This is the catch chamber of a rotary evaporator's bump trap: it must hold at least 90 mL gross, show its contents and stand full vacuum, within 70 mm across. Take the upper seam as datum. There it meets a socket 29.5 mm outside and 24.5 mm inside. Below, it meets the ring of a vapour tube on a conical face at 30° to the axis, 29 mm across at 56.6 mm below the datum and 31 mm across at 58.3 mm. That tube has lips 27 mm over and ends in a dome 25 mm below the datum. Both neighbours are borosilicate glass 3.3, and both joints must be permanent and vacuum-tight. A hanging flask puts 11.3 N across the axis, 197 mm below the datum, and the trap turns under it. Solvents and a 200 °C oven are normal use. We need 2,000 a year.

Vacuum decides the form. A sphere 62 mm across with a 2 mm wall carries it in compression, at 0.1 × 31 / (2 × 2) = 0.8 MPa, and holds about 99 mL. It is borosilicate 3.3 like its neighbours, so that the fused seams do not crack as they cool.

It is blown on the lathe from 40 × 3.2 mm tube. That tube's 370 mm² section is close to the equator's 377 mm², so the wall comes out at about 2 mm. The lower end is opened to 29 mm, which lets the tube's 27 mm lips pass; the neck is too narrow for them.

The flask bends the neck with 11.3 N × 193 mm = 2.2 N m. A 2.5 mm wall keeps plain bending to 1.6 MPa, but the sphere flexes locally at the neck's root. The wall therefore thickens over the shoulder, and the corner has a 4 mm radius inside and out.

CAD program (FreeCAD, mm):

```python
"""Bulb. Blown sphere of 100 mL, open below for the vapour tube; its shoulder thickens toward the short neck.

The origin is the sphere's centre, 31.5 mm below the upper seam; Z points up to that seam.
"""

import FreeCAD as App
import Part
from FreeCAD import Vector
from math import cos, radians, sin, sqrt

WALL = 2
BULB_R = 62 / 2
SEAL_ANGLE = 30  # from the lower pole to the ring seal; the opening clears the lips by 1 a side
NECK_R = 29.5 / 2
NECK_WALL = 2.5  # under 6 MPa at its root with the heaviest flask
NECK_TOP = 31.5
NECK_BLEND = 4


def on_seal(radius):
    """Where the ring seal crosses the bulb's outer or inner face."""
    return Vector(0, radius * sin(radians(SEAL_ANGLE)), -radius * cos(radians(SEAL_ANGLE)))


def arc(centre, start, end):
    """The shorter arc about centre from start to end."""
    middle = (start - centre) + (end - centre)
    middle.normalize()
    return Part.Arc(start, centre + middle * (start - centre).Length, end).toShape()


def blend(neck_radius, centre, radius):
    """Centre of the fillet between neck and bulb, and its ends on the neck and on the bulb's arc."""
    y = neck_radius + NECK_BLEND
    hub = Vector(0, y, sqrt((radius + NECK_BLEND)**2 - (y - centre.y)**2))
    on_neck = Vector(0, neck_radius, hub.z)
    on_bulb = centre + (hub - centre) * (radius / (radius + NECK_BLEND))
    return hub, on_neck, on_bulb


origin = Vector(0, 0, 0)
equator, bore = Vector(0, BULB_R - WALL, 0), NECK_R - NECK_WALL

# The shoulder's inner arc leaves the equator upright and reaches the bore with NECK_WALL of glass
shoulder = Vector(0, (equator.y**2 - (BULB_R - NECK_WALL)**2) / (2 * (equator.y - bore)), 0)

root_hub, root_neck, root_bulb = blend(NECK_R, origin, BULB_R)
inner_hub, inner_neck, inner_bulb = blend(bore, shoulder, equator.y - shoulder.y)

section = Part.Wire([
    arc(origin, on_seal(BULB_R), root_bulb),
    arc(root_hub, root_bulb, root_neck),
    Part.LineSegment(root_neck, Vector(0, NECK_R, NECK_TOP)).toShape(),
    Part.LineSegment(Vector(0, NECK_R, NECK_TOP), Vector(0, bore, NECK_TOP)).toShape(),
    Part.LineSegment(Vector(0, bore, NECK_TOP), inner_neck).toShape(),
    arc(inner_hub, inner_neck, inner_bulb),
    arc(shoulder, inner_bulb, equator),
    arc(origin, equator, on_seal(BULB_R - WALL)),
    Part.LineSegment(on_seal(BULB_R - WALL), on_seal(BULB_R)).toShape(),
])
bulb = Part.Face(section).revolve(origin, Vector(0, 0, 1), 360)

result = bulb
Part.show(result)
```
